- Leads pesticide past a small motor and into the disc that the motor spins below it.
- Datum: the motor axis, at the underside of the motor's housing; Z is up.
- The motor is 20 mm across, from Z 3 to 35, with a narrow boss up to Z 37. It stands in a 29 mm bore.
- Outlet: through a 4.2 mm hole in the housing's floor, 12.2 mm off the axis, to end 2 mm below the floor.
- Inlet: a push-in valve for 4 mm pipe stands on the axis. Its lower end is at Z 74.4, and it grips 12 mm.
- From Z 68 the way up is a 17 mm hole on the axis.
- Flow: up to 1 L/min.
- 400 a year.

Between motor and bore there are 4.5 mm, so a 4 mm pipe passes with a few tenths on either side. A 0.5 mm wall leaves a 3 mm bore, where 1 L/min runs at 2.4 m/s.

The pipe must step 12.2 mm sideways to reach the valve. Two opposite 25° bends with a 23.5 mm slant between them do this in one plane, and both ends stay parallel to the axis. The lower straight runs to Z 37, so the first bend starts above the motor. The bend radius is 12 mm, three diameters, which keeps the thin wall round. The last 18 mm are straight, more than the 12 mm that the valve grips.

Stainless steel 316 withstands the pesticides and keeps a smooth surface for the valve's seal.

CAD program (OpenSCAD, mm):

```openscad
// Feed pipe.

$fn = 96;

FEED_D = 4;
FEED_WALL = 0.5;
FEED_R = 12.2;
FEED_Z = [25, 64];
FEED_BEND = 12;
FEED_ANGLE = 25;
FEED_SLANT = 23.5;
FEED_TAIL = 18;

FEED_END = [FEED_R - 2 * FEED_BEND * (1 - cos(FEED_ANGLE)) - FEED_SLANT * sin(FEED_ANGLE),
            FEED_Z[1] + 2 * FEED_BEND * sin(FEED_ANGLE) + FEED_SLANT * cos(FEED_ANGLE) + FEED_TAIL];

eps = 0.01;

// The pipe's centre line as [x, z, lean from the vertical], longer by extra at both ends.
function feed_path(extra = 0) = [
    [FEED_R, FEED_Z[0] - extra, 0],
    for (a = [0 : FEED_ANGLE])
        [FEED_R - FEED_BEND * (1 - cos(a)), FEED_Z[1] + FEED_BEND * sin(a), a],
    for (a = [FEED_ANGLE : -1 : 0])
        [FEED_END[0] + FEED_BEND * (1 - cos(a)), FEED_END[1] - FEED_TAIL - FEED_BEND * sin(a), a],
    [FEED_END[0], FEED_END[1] + extra, 0]
];

// A round rod of radius r along the path.
module rod(r, path) {
    n = $fn;
    last = (len(path) - 1) * n;
    polyhedron(
        points = [
            for (p = path, i = [0 : n - 1])
                let (t = 360 * i / n)
                [p[0] + r * cos(t) * cos(p[2]), r * sin(t), p[1] + r * cos(t) * sin(p[2])]
        ],
        faces = [
            [for (i = [0 : n - 1]) i],
            for (k = [0 : n : last - n], i = [0 : n - 1])
                let (a = k + i, b = k + (i + 1) % n)
                each [[a, a + n, b + n], [a, b + n, b]],
            [for (i = [n - 1 : -1 : 0]) last + i]
        ],
        convexity = 6
    );
}

// Takes the liquid past the motor and into the disc. Z 0 is here 27 mm below the underside of the motor's housing.
module feed_pipe() {
    difference() {
        rod(FEED_D / 2, feed_path());
        rod(FEED_D / 2 - FEED_WALL, feed_path(eps));
    }
}

feed_pipe();
```
